Each pole of a 30 A, 575 V plug-in switch takes its current from a live busway bar through one of these contacts, which must slide onto the bar and grip it unaided. The bar is 6 mm thick, and when home its edge lies 20.5 mm from the flat brass terminal on which the contact stands; the terminal has M5 threads 12 and 24 mm along the bar from the contact's middle, the farther one shared with the supply lead's ring, and lies in an insulating pocket 27 mm wide. The box may sit 2.5 mm off centre, about 16 mm of wipe is wanted, neighbouring poles are 38 mm apart with 25 mm of air desired, and 6,000 are made a year for dry indoor use.

Phosphor bronze both conducts and springs, so one stamped and bent piece of 1.5 mm strip serves as contact, spring and foot. It is silvered for a low contact resistance.

Two legs, 13 mm wide, close to a 4 mm gap. The 6 mm bar spreads each by 1 mm, which gives a grip of about 30 N by estimate, still to be tested. The tips flare to a mouth of 12 mm. That is 3 mm more than the bar on each side, so the bar still enters with the box 2.5 mm off centre. The grip doesn't cover that much: a box held there spreads one leg by 3.5 mm and leaves the other 1.5 mm clear of the bar. So the designer of the box's guides is asked to pack them out by 2 mm on each side, with openings round the clamps and rivet heads there. With this packing the box stays within 2.5 - 2 = 0.5 mm of centre; the legs, whose gap is drawn for that, are spread by at least 0.5 mm and at most 1.5 mm, and both press. The bar meets the flare some 16 mm before home.

The foot runs to one side and takes both M5 screws. Ahead of the screws, a 10 mm neck carries 30 A / 15 mm2 = 2 A/mm2. Bends have an inside radius of 3 mm, twice the thickness, so the bronze doesn't crack.

The air target is missed. The flared tips leave 23 mm to the next pole, and about 20 mm once the bar has spread them: the tips stand half as high again as the place where the bar is gripped, and each moves out some 1.7 mm.

The model, in OpenSCAD:

```openscad
// Stab.

$fn = 96;

STRAP_PITCH = 12;
STRAP_W = 14;
STAB_T = 1.5;
CONTACT_W = 13;

eps = 0.01;

function heading(from, to) = atan2(to.y - from.y, to.x - from.x);
function normal(angle) = [-sin(angle), cos(angle)];
function reversed(points) = [for (i = [len(points) - 1:-1:0]) points[i]];

// Points of one bend, moved sideways from the middle line; m: the radius of the middle line
function bend(before, corner, after, m, side, steps = 24) =
    let (
        a = heading(before, corner),
        turn = atan2(cross(corner - before, after - corner),
                     (corner - before) * (after - corner)),
        setback = m * tan(abs(turn) / 2),
        centre = corner - setback * [cos(a), sin(a)] + sign(turn) * m * normal(a)
    )
    [for (i = [0:steps]) centre + (side - sign(turn) * m) * normal(a + turn * i / steps)];

// One edge of the bent sheet
function edge(path, m, side) =
    let (last = len(path) - 1)
    [
        path[0] + side * normal(heading(path[0], path[1])),
        for (i = [1:last - 1]) each bend(path[i - 1], path[i], path[i + 1], m, side),
        path[last] + side * normal(heading(path[last - 1], path[last]))
    ];

// Sheet of thickness t, bent along a middle line; r: the inside radius of each bend.
module strip(path, t, width, r) {
    m = r + t / 2;
    rotate([90, 0, 0])
        linear_extrude(width, center = true)
            polygon(concat(edge(path, m, t / 2), reversed(edge(path, m, -t / 2))));
}

function both_sides(half) = concat([for (p = reversed(half)) [-p.x, p.y]], half);

function flared_leg(gap, height, flare, t) =
    let (x = (gap + t) / 2)
    [[x, height - 5], [x, height + 3], [x + flare, height + 3 + 1.8 * flare]];

module rounded_rectangle(width, length, r) {
    translate([-width / 2, 0])
        offset(r = r)
            translate([r, r])
                square([width - 2 * r, length - 2 * r]);
}

leg = flared_leg(4, 32, 4, STAB_T);
screws = [STRAP_PITCH, 2 * STRAP_PITCH];
t = STAB_T;

path = both_sides(concat([[5.5 + 3 * t, t / 2]], leg));

difference() {
    union() {
        strip(path, t, CONTACT_W, 2 * t);
        linear_extrude(t)
            for (y = screws) {
                translate([-5, 0])
                    square([10, y]);
                translate([0, CONTACT_W / 2 + 1.5])
                    rounded_rectangle(STRAP_W, y - 2.5, 3);
            }
    }
    for (y = screws)
        translate([0, y, -eps])
            cylinder(h = t + 2 * eps, r = 5.3 / 2);
}
```
